Each arm of a life-size show figure hangs from a bar that runs out from the spine, so two bars are needed a year. The spine is a 30 mm square tube. The bar's axis starts on the spine's side face, 3 mm forward of the spine's centre, and runs level but swept back by 8°. At 255.5 mm along this axis it meets the inner face of a 40 mm round pivot hub. Two tie plates, above and below, join both bars round the spine and reach 80 mm from its centre. A visitor may pull with 50 N at the wrist, 564 mm below the pivot. Two people may also lift the 23 kg figure by its shoulders. The bar is hidden under the figure's skin and stays dry.

A 50 N pull across the arm bends the bar with 50 x 0.564 = 28 N m along its whole length, and a pull along the arm's swing twists it. A closed square tube suits both loads and gives the tie plates flat faces to weld on.

I use 20 x 20 x 2 mm 6063-T6. Its section modulus is 787 mm³, so the bending stress is 36 MPa. In a lift, half the weight acts about 190 mm outside the tie plates: 113 N x 0.19 m = 21 N m, or 27 MPa.

The tube is only sawn. One end is mitred by 8° to lie flat on the spine, which sets the sweep; the other is square for the hub. It has no holes to weaken it, and it is powder coated after welding.

The part in CadQuery (millimetres):

```python
"""Shoulder tube."""

import math

import cadquery as cq

WALL = 2
SHOULDER_SWEEP = 8
SHOULDER_L = 277
SHOULDER_TUBE_W = 20
PIVOT_HUB_T = 10
PIVOT_PLATE_T = 10
FRICTION_T = 2
SPAR_OUT = 20.5
UPPER_SPAR_W = 20
UPPER_SPAR_X = SPAR_OUT - UPPER_SPAR_W
LINK_X = FRICTION_T + PIVOT_PLATE_T

SHOULDER_FACE = UPPER_SPAR_X - LINK_X
SHOULDER_TUBE_L = SHOULDER_L + SHOULDER_FACE - PIVOT_HUB_T

half_w = SHOULDER_TUBE_W / 2
sweep_x = half_w * math.tan(math.radians(SHOULDER_SWEEP))
bore_w = SHOULDER_TUBE_W - 2 * WALL

# plan outline with the swept end, then the square bore along x
bore = cq.Workplane("YZ").rect(bore_w, bore_w).extrude(SHOULDER_TUBE_L + 5, both=True)
tube = (
    cq.Workplane("XY")
    .polyline([
        (-sweep_x, -half_w),
        (SHOULDER_TUBE_L, -half_w),
        (SHOULDER_TUBE_L, half_w),
        (sweep_x, half_w),
    ])
    .close()
    .extrude(half_w, both=True)
    .cut(bore)
)

result = tube
```
